An optical module slides into a cage and has to be cooled through an opening in the cage's roof. Measure in mm, back from the cage's mouth and up from the roof's top face.

1. Roof opening: 14.6 wide, 16.0 to 48.2 back; roof 0.25 thick.
2. The module's flat lid arrives from the front, 0.25 to 0.55 below the datum face. The part must rest on the roof when the port is empty.
3. Two spring straps, 1.9 wide, cross at 25.1 and 40.9. They press with 11 N in all, on seats 0.7 high, and must also stop the part sliding forward.
4. A light guide, 2.5 in diameter, runs along the centre line, its underside 2.9 high, dipping to 2.75 at 13.1 back and 2.67 at 12.65.
5. Room: 19.15 wide, 11.7 to 62 back, 16 high including lift.
6. Heat: 3.5 W into 35 °C air at 1.5 m/s, from the front and partly the side. Module below 70 °C.
7. Mass 10 g at most; 200,000 a year.

Copper would weigh 28 g in this shape, so the sink is aluminium 6063-T6 at 8.4 g. An extrusion with six fins is sawn to length, its pad milled and its fins cross-cut into 15 rows. The 90 pins let side air through. Black anodising finishes it.

The pad hangs 0.9 mm below the rim. The lid therefore lifts the sink by 0.35 to 0.65 mm and always meets it. A front ramp, 2 mm long, begins within the roof's thickness, so the module never strikes a square edge. The flat of the pad is 28.5 x 14.2 mm.

Two grooves, 2.8 mm wide, seat the straps with 0.45 mm of play each way. The pad has 0.7 mm of play at the front, so the straps stop it first; at the rear, with 0.2 mm, the roof does. The middle lane is 3.2 mm wide for the light guide, and at full lift the 1.5 mm base stays 0.6 mm below it, or 0.52 mm once the sink has slid its 0.45 mm forward. Module temperature is to be tested.

CAD program (FreeCAD, mm):

```python
"""Heat sink."""

import FreeCAD as App
import Part
from FreeCAD import Vector

T = 0.25
PORT_H = 8.8
MODULE_H = 8.5
LATCH_TIP = -18.5
STOP_X = LATCH_TIP - 29.9
WINDOW_FRONT, WINDOW_REAR, WINDOW_W = -16, STOP_X + 0.2, 14.6  # for the sink's pad
SINK_FRONT, SINK_REAR, SINK_W, SINK_H, SINK_BASE = -13.1, -59.9, 18.8, 13.5, 1.5
FIN_W, FIN_PITCH, FIN_R, FINS_A_SIDE = 1.3, 3.25, 0.3, 3
ROW_T, ROW_PITCH, ROW_GROUPS = 1.15, 2.95, (4, 5, 6)
STRAP_SLOT, STRAP_SEAT = 2.8, 0.7
LIFT = 0.35  # by a module that lies on the floor
PAD_H = T + PORT_H - MODULE_H + LIFT
PAD_PLAY, PAD_FRONT_PLAY = 0.2, 0.7  # forward it is the clip's straps that stop the sink
FRONT_RAMP, REAR_RAMP = (2, 0.8), (0.8, 0.3)  # length and height; the front one begins above the port
CLIP_X = -33
STRAP_X = (ROW_GROUPS[1] - 1) * ROW_PITCH / 2 + (ROW_T + STRAP_SLOT) / 2


def centred(count, pitch):
    return [(i - (count - 1) / 2) * pitch for i in range(count)]


PAD_W, PAD_FRONT, PAD_REAR = WINDOW_W - 2 * PAD_PLAY, WINDOW_FRONT - PAD_FRONT_PLAY, WINDOW_REAR + PAD_PLAY
FIN_TOP = SINK_H - PAD_H
END_GROUP = STRAP_X + (ROW_T + STRAP_SLOT) / 2
ROWS = sorted([CLIP_X + END_GROUP + i * ROW_PITCH for i in range(ROW_GROUPS[0])]
              + [CLIP_X + x for x in centred(ROW_GROUPS[1], ROW_PITCH)]
              + [CLIP_X - END_GROUP - i * ROW_PITCH for i in range(ROW_GROUPS[2])], reverse=True)


def sink_section(length):
    """The extrusion, in y and z; the lane in the middle takes the light pipe."""
    fins = [s * ((SINK_W - FIN_W) / 2 - i * FIN_PITCH) for s in (-1, 1) for i in range(FINS_A_SIDE)]
    base = Part.makeBox(length, SINK_W, SINK_BASE, Vector(SINK_REAR, -SINK_W / 2, 0))
    pad = Part.makeBox(length, PAD_W, PAD_H, Vector(SINK_REAR, -PAD_W / 2, -PAD_H))
    body = base.multiFuse(
        [pad] + [Part.makeBox(length, FIN_W, FIN_TOP, Vector(SINK_REAR, y - FIN_W / 2, 0)) for y in fins]
    ).removeSplitter()
    edges = [e for e in body.Edges
             if e.BoundBox.XLength > length / 2 and e.CenterOfMass.z > SINK_BASE - 0.01]
    return body.makeFillet(FIN_R, edges)


# base, pad with its ramps, and the rows that the cross cuts leave
outline = [(SINK_REAR, SINK_BASE), (SINK_REAR, 0), (PAD_REAR, 0), (PAD_REAR, REAR_RAMP[1] - PAD_H), (PAD_REAR + REAR_RAMP[0], -PAD_H),
           (PAD_FRONT - FRONT_RAMP[0], -PAD_H), (PAD_FRONT, FRONT_RAMP[1] - PAD_H), (PAD_FRONT, 0),
           (SINK_FRONT, 0), (SINK_FRONT, SINK_BASE)]
wire = Part.makePolygon([Vector(x, -SINK_W, z) for x, z in outline + outline[:1]])
profile = Part.Face(wire).extrude(Vector(0, 2 * SINK_W, 0))
profile = profile.multiFuse(
    [Part.makeBox(ROW_T, 2 * SINK_W, SINK_H, Vector(x - ROW_T / 2, -SINK_W, SINK_BASE)) for x in ROWS]
).removeSplitter()
strap_slots = [
    Part.makeBox(STRAP_SLOT, 2 * SINK_W, SINK_H, Vector(CLIP_X + s * STRAP_X - STRAP_SLOT / 2, -SINK_W, STRAP_SEAT))
    for s in (-1, 1)
]

result = sink_section(SINK_FRONT - SINK_REAR).common(profile.cut(strap_slots)).removeSplitter()
Part.show(result)
```
